Please design the carrier for the battery and control board inside the forearm of an arm prosthesis. x runs along the arm, zero at the wrist and negative toward the elbow. y runs across. The battery's centre is at x −70, y 0, z 0.

- **Battery:** 66.5 x 36.5 x 17.2 mm (x, y, z), 88 g, leads at the elbow end.
- **Board:** 34 x 42 mm, its near face at z −13, with 2.2 mm holes at x −68 and −83, y ±17. It must come off with a screwdriver.
- **Forearm shell:** a flat rail at y −24, 10 mm high about z 0, with 3.3 mm holes at x −92 and −72, screwed from outside with M3x8 screws through 4 mm of shell.
- **Room:** stay behind x −33, where a lead passes, and within y +21.

Loads are its own weight and knocks, at up to 45 °C. It goes in from the elbow end. 200 a year.

A light box with bosses on two sides, 200 times a year, suits a filament print; PETG is tough enough for the knocks.

The pocket leaves 0.2 mm on each side of the battery. Its floor and side walls are 1.6 mm thick, and the walls rise to z 4, so the battery stands out and can be glued and gripped. The elbow end is open for the leads, and a 1.4 mm wall closes the wrist end.

Toward the rail the wall thickens to 5.5 mm over 32 mm of length, which gives room for two melted-in M3 inserts. Their holes are blind, 4.5 mm deep, which leaves 1 mm of wall: at 6 mm they would break through into the pocket, and an M3x10 fitted by mistake would press 0.25 mm into the battery. An M3x8 screw reaches 4 mm deep and stops 1.75 mm short of the battery. An M3x10 meets the end of its hole with its head still 1.5 mm off its seat, but if forced it could break the thin wall, so no screw longer than 8 mm may be used. Four 6 mm posts, 2.8 mm high, bring the board to z −13. Their 3 mm holes take M2 inserts and run slightly into the floor, leaving 1.2 mm under the battery.

It is printed standing on its rim, so the posts point up and come out clean. The price is support material in the pocket.

The part in build123d (millimetres):

```python
"""Battery tray."""

import math
from build123d import *

PRINT_GAP = 0.2
BATTERY, BATTERY_AT, TRAY_WALL, TRAY_SIDE, TRAY_SCREWS = (66.5, 36.5, 17.2), -70, 1.6, -24, (-92, -72)
SOCKET_BOARD_AT = (-81, 0, -13)
SOCKET_BOARD_SCREWS = ((13, 17), (13, -17), (-2, 17), (-2, -17))
ABOVE = (Align.CENTER, Align.CENTER, Align.MIN)
CUT = Mode.SUBTRACT
FLIP = Rot(180, 0, 0)
SIDEWAYS = Rot(90, 0, 0)


def polar(radius, angle):
    return radius * math.cos(math.radians(angle)), radius * math.sin(math.radians(angle))


def heading(a, b):
    return math.degrees(math.atan2(b[1] - a[1], b[0] - a[0]))


def contour(*corners):
    """A face bounded, anticlockwise, by arcs (x, y, radius) and their tangents. A negative radius is hollow, 0 is sharp."""
    spans = []
    for (x0, y0, r0), (x1, y1, r1) in zip(corners, corners[1:] + corners[:1]):
        out = Vector(polar(1, heading((x0, y0), (x1, y1)) - math.degrees(math.acos((r0 - r1) / math.hypot(x1 - x0, y1 - y0)))))
        spans.append((Vector(x0, y0) + out * r0, Vector(x1, y1) + out * r1))
    edges = []
    for (a, b), (c, _) in zip(spans, spans[1:] + spans[:1]):
        edges.append(Edge.make_line(a, b))
        if (c - b).length > 1e-6:
            edges.append(Edge.make_tangent_arc(b, b - a, c))
    return Face(Wire(edges))


def rod(d, z0, z1, at=Location(), mode=Mode.ADD):
    """A round boss, or with mode=CUT a hole, along the z of a frame."""
    with Locations(at * Pos(0, 0, min(z0, z1))):
        Cylinder(d / 2, abs(z1 - z0), align=ABOVE, mode=mode)


def block(xs, ys, zs, at=Location(), r=0.0, mode=Mode.ADD):
    """A block, or with mode=CUT a pocket, between limits; r rounds its upright corners."""
    (x0, x1), (y0, y1), (z0, z1) = sorted(xs), sorted(ys), sorted(zs)
    plan = contour((x0 + r, y0 + r, r), (x1 - r, y0 + r, r), (x1 - r, y1 - r, r), (x0 + r, y1 - r, r))
    extrude(at * Pos(0, 0, z0) * plan, z1 - z0, mode=mode)


def both(width):
    return -width / 2, width / 2


def socket_board_frame():
    return Pos(SOCKET_BOARD_AT) * FLIP


long, wide, high = BATTERY
ends, floor = (BATTERY_AT - long / 2, BATTERY_AT + long / 2 + TRAY_WALL), -high / 2 - TRAY_WALL
with BuildPart() as tray:
    block(ends, both(wide + 2 * TRAY_WALL + 0.4), (floor, 4))
    block((TRAY_SCREWS[0] - 6, TRAY_SCREWS[1] + 6), (TRAY_SIDE, 0), (floor, 4))
    for point in SOCKET_BOARD_SCREWS:
        rod(6, SOCKET_BOARD_AT[2] - floor, 0, socket_board_frame() * Pos(point))
        rod(3, -3.2, 0, socket_board_frame() * Pos(point), CUT)
    block((ends[0], ends[1] - TRAY_WALL + PRINT_GAP), both(wide + 0.4), (-high / 2, 10), mode=CUT)
    for x in TRAY_SCREWS:
        rod(4, -4.5, 0, Pos(x, TRAY_SIDE, 0) * SIDEWAYS, CUT)  # blind, to keep a wall between screw and battery

result = tray.part
```
